Two rows of brittle ferrite sleeves lie side by side on a circuit board and must be held down. Measured from the point midway between the rows, on the board's surface: the rows' axes are at x ±13.5 mm, their tops 26 mm up. Each row is two sleeves end to end, meeting at y = 0. Threaded M3 posts stand at x ±45 mm, y = 0, and end 30 mm up.

Design the piece that spans the posts. It presses on a 5 mm soft pad, which is therefore squeezed by 1 mm on the sleeves; allow 100 N upward over each row. Don't lose more than a quarter of that squeeze to bending. Both sleeves of a row must be caught. Yearly need: 1,200. The air is warm and dry.

Stiffness decides this piece, since any bow in the middle takes squeeze off the pad. It is a straight bar of 5052 aluminium, 102 x 20 x 5 mm, laser cut from sheet.

Supported at ±45 mm and pushed up by 100 N at ±13.5 mm, it bends by 0.18 mm in the middle, under the quarter millimetre allowed. Bending falls with the cube of thickness, so a 3 mm bar would give 0.85 mm at the same force, well past the limit. Stress is low: 100 × 31.5 = 3,150 N·mm on a 20 x 5 mm section, or 38 MPa.

The 20 mm width lies across the joint at y = 0, so it bears on 10 mm of each sleeve and one bar holds all four. Two 3.6 mm holes, 90 mm apart, give the M3 screws 0.3 mm a side for posts that stand slightly off.

The part in OpenSCAD (millimetres):

```openscad
// Clamp bar. Its underside is at z = 0, which is 30 mm above the board's surface.

$fn = 96;

BAR = [102, 20, 5];
BAR_PITCH = 90;
BAR_HOLE = 3.6;

eps = 0.01;

module block(size) {
    translate([-size[0] / 2, -size[1] / 2, 0])
        cube(size);
}

module holes(d, pitch, depth) {
    for (i = [-1, 1])
        translate([i * pitch / 2, 0, -eps])
            cylinder(d = d, h = depth + 2 * eps);
}

difference() {
    block(BAR);
    holes(BAR_HOLE, BAR_PITCH, BAR[2]);
}
```
